200,000 a year of this one: the second reduction gear in a micro servo. It spins freely on the potentiometer's 1.3 mm steel shaft and rests on a collar 1.8 mm across, whose top is z = 0. The output gear's hub above it starts at z 3.2; leave 0.2 mm of end float.

Both partners turn on a pin 6 mm away. An acetal pinion drives it: 9 teeth, module 0.25, shift +0.85, z -0.25 to 1.2, reduction 4.33:1. It drives a glass-filled PBT wheel: 30 teeth, module 0.3, shift -0.35, z 1.2 to 2.75, reduction 3:1. Pressure angle 25°.

Expect 0.026 N m at stall and 1,100 rpm running free, with grease. The housing walls are 5.15 mm from the shaft on three sides, and a wheel turns just below, its top at z -0.25.

Reductions of 4.33 and 3 give a 39-tooth wheel and a 10-tooth pinion. The pinion's teeth carry 0.026 N m / 1.5 mm = 17 N at stall, so the gear is moulded in glass-filled PA6, which also differs from the acetal and PBT that it meshes with.

Ten teeth make the pinion big enough for the thick shaft: with a 1.34 mm bore, 0.58 mm of plastic is left under the roots. That is thin, and it is the spot to watch in testing.

The wheel is 9.98 mm across, about 0.16 mm from the walls, and 0.95 mm wide, so it stays 0.25 mm below the wheel it drives. The total height of 3.0 mm leaves the 0.2 mm float. Gate scars lie sunk in three dimples underneath, clear of the collar.

The part in build123d (millimetres):

```python
"""Second gear."""

import math
from build123d import *

BOTTOM_H = 4.4
MIDDLE_H = 10.2
DECK_DROP = 0.2  # the deck lies below the upper seam
SMALL_CHAMFER = 0.08
STAGE_1, STAGE_2, STAGE_3, STAGE_4 = (0.2, 9, 48), (0.25, 9, 39), (0.3, 10, 30), (0.375, 8, 24)
PRESSURE_ANGLE = 25  # for strong roots on few teeth
PINION_FORMS = {STAGE_1: (0.7, 0.75, 1.2), STAGE_2: (0.85, 0.7, 1.25), STAGE_3: (0.35, 0.9, 0.8), STAGE_4: (0.1, 0.95, 0.55)}
WHEEL_FORMS = {STAGE_1: (-0.7, 1.3, 0.5), STAGE_2: (-0.85, 1.3, 0.35), STAGE_3: (-0.35, 1, 0.65), STAGE_4: (-0.1, 0.9, 0.75)}
BACKLASH = 0.1  # in modules
FACE_1 = 0.8
FACE_2 = 0.95
FACE_3 = 1.55
WHEEL_GAP = 0.25
PAD_H = 0.15
BORE_PLAY = 0.04
DIMPLE_D, DIMPLE_H, GATE_RING_R, GATES = 1.3, 0.35, 2.4, 3  # the scars of the gates lie sunk
POT_SHAFT_D = 1.3
CASE_SCREW = (1, 18, 2.2, 0.9)
CASE_Z = CASE_SCREW[3]  # the servo stands on its screw heads
LOWER_SEAM_Z = CASE_Z + BOTTOM_H
UPPER_SEAM_Z = LOWER_SEAM_Z + MIDDLE_H
DECK_Z = UPPER_SEAM_Z - DECK_DROP
GEAR_1_Z = DECK_Z + PAD_H
GEAR_2_Z = GEAR_1_Z + FACE_1 + WHEEL_GAP
GEAR_3_Z = GEAR_2_Z + FACE_2 + WHEEL_GAP
OUTPUT_Z = GEAR_3_Z + FACE_3 + WHEEL_GAP
MIN = (Align.CENTER, Align.CENTER, Align.MIN)


def polar(radius, degrees):
    return radius * math.cos(math.radians(degrees)), radius * math.sin(math.radians(degrees))


def rims(part, z, radius):
    """The round edges of that radius at height z."""
    return [e for e in part.edges().filter_by(GeomType.CIRCLE) if abs(e.arc_center.Z - z) < 1e-4 and abs(e.radius - radius) < 0.02]


def involute_teeth(module, teeth, form, first):
    """Spur teeth whose flanks run into one full round at the root; one tooth points to the angle first."""
    shift, addendum, depth = form
    pressure = math.radians(PRESSURE_ANGLE)
    base = module * teeth / 2 * math.cos(pressure)
    tip, foot = module * (teeth / 2 + shift + addendum), module * (teeth / 2 + shift - depth)
    thickness = math.pi / 2 + 2 * shift * math.tan(pressure) - BACKLASH / 2

    def roll(radius):
        return math.acos(min(base / radius, 1))

    def half_angle(radius):
        return math.degrees(thickness / teeth + math.tan(pressure) - pressure - math.tan(roll(radius)) + roll(radius))

    start, pitch = max(base, foot), 360 / teeth
    half_gap = math.radians(pitch / 2 - half_angle(foot))
    root = foot * (math.cos(roll(foot)) - math.sin(half_gap)) / math.cos(roll(foot) + half_gap)
    flank = [start + (tip - start) * (k / 5) ** 2 for k in range(6)]
    with BuildSketch() as gear:
        with BuildLine():
            for at in (first + k * pitch for k in range(teeth)):
                for side in (-1, 1):
                    Spline([polar(r, at + side * half_angle(r)) for r in flank])
                    if foot < start:
                        Line(polar(foot, at + side * half_angle(foot)), polar(start, at + side * half_angle(start)))
                ThreePointArc(polar(tip, at - half_angle(tip)), polar(tip, at), polar(tip, at + half_angle(tip)))
                ThreePointArc(polar(foot, at + half_angle(foot)), polar(root, at + pitch / 2), polar(foot, at + pitch - half_angle(foot)))
        make_face()
    return gear.sketch


def pinion_teeth(stage, first=90):
    return involute_teeth(stage[0], stage[1], PINION_FORMS[stage], first)


def wheel_teeth(stage, toward=90):
    """A gap points toward the pinion that drives it."""
    return involute_teeth(stage[0], stage[2], WHEEL_FORMS[stage], toward + 180 / stage[2])


wheel = wheel_teeth(STAGE_2)
face = FACE_2
pinion = pinion_teeth(STAGE_3)
height = OUTPUT_Z - GEAR_2_Z
shaft_d = POT_SHAFT_D

with BuildPart() as gear:
    extrude(wheel, face)
    extrude(pinion, height)
    Hole((shaft_d + BORE_PLAY) / 2)
    chamfer(rims(gear, 0, (shaft_d + BORE_PLAY) / 2), SMALL_CHAMFER)
    with PolarLocations(GATE_RING_R, GATES):
        Cone(DIMPLE_D / 2, DIMPLE_D / 2 - DIMPLE_H, DIMPLE_H, align=MIN, mode=Mode.SUBTRACT)

result = gear.part
```
